A grinder's wheel head is set along its slide by a hand crank. This screw turns in a bracket on the head and works in a nut fixed in the slide below.

Stations run from the bracket's front face, positive toward the nut:
- Crank: bore 10, 17 deep, in front of station 0. Its hub runs against the bracket's face, and a 3 mm cross hole lies at -10.
- Bracket: bearing bore 12 from 0 to about 41, then 13 clear. A recess of 20 diameter has its floor at 133 and is 7 deep.
- Bronze nut: M12 x 1.5, 30 long, at 150 to 180 in mid-travel. It shifts 10 each way.
- Behind the nut the hole is 14 in diameter and reaches station 220.

Axial force is 300 N either way. End play should be about 0.1 mm. Make 20 a year.

The screw has to push and pull without a thrust bearing, so I trap the bracket between two faces. A collar of 19.96 mm diameter, 6 long, bears on the recess's floor. The crank's hub, seated on a shoulder 0.1 mm in front of the bracket, takes the other direction and sets the end play.

It is turned from C45, which runs well in a bronze nut. Journal and collar are turned on a centre; the thread is then cut with the journal in a collet, so that it runs true to it. The journal is 11.96 mm, 0.04 under its bore. The crank's seat is 9.98 mm.

The thread ends at station 199, past the nut's farthest reach of 190 and short of the hole's end.

Pull passes through the section at the cross hole: 78 - 30 = 48 mm², so 300 N gives about 6 MPa.

The part in CadQuery (millimetres):

```python
"""Lead screw, along z toward the nut; z = 0 is at the cross hole, so the bracket's front face, station 0, lies at z = 10."""

import cadquery as cq

PLAY = 0.04
SLIP = 0.02
HEAD_X = (-412, -24)
LEAD_D = 12
LEAD_PITCH = 1.5
CRANK_X = -562

collar = HEAD_X[0] - 7 - CRANK_X
end = collar + 66
edge = 0.5
lead = 0.75 * LEAD_PITCH
relief = 3

crank_r = (10 - SLIP) / 2
shaft_r = (LEAD_D - PLAY) / 2
collar_r = (20 - PLAY) / 2
thread_r = LEAD_D / 2
root_r = thread_r - 0.8 * LEAD_PITCH

profile = [
    (0, -5),
    # crank seat
    (crank_r - edge, -5),
    (crank_r, -5 + edge),
    (crank_r, 9.9),
    # plain shaft
    (shaft_r - edge, 9.9),
    (shaft_r, 9.9 + edge),
    (shaft_r, collar),
    # collar
    (collar_r - edge, collar),
    (collar_r, collar + edge),
    (collar_r, collar + 6 - edge),
    (collar_r - edge, collar + 6),
    # thread, with a relief at its shoulder and a lead at its end
    (root_r, collar + 6),
    (root_r, collar + 6 + relief),
    (thread_r, collar + 6 + relief),
    (thread_r, end - lead),
    (thread_r - lead, end),
    (0, end),
]

screw = cq.Workplane("XZ").polyline(profile).close().revolve(360, (0, 0, 0), (0, 1, 0))

# cross hole for the crank pin
pin_hole = cq.Workplane("XZ").circle(3 / 2).extrude(6, both=True)

result = screw.cut(pin_hole)
```
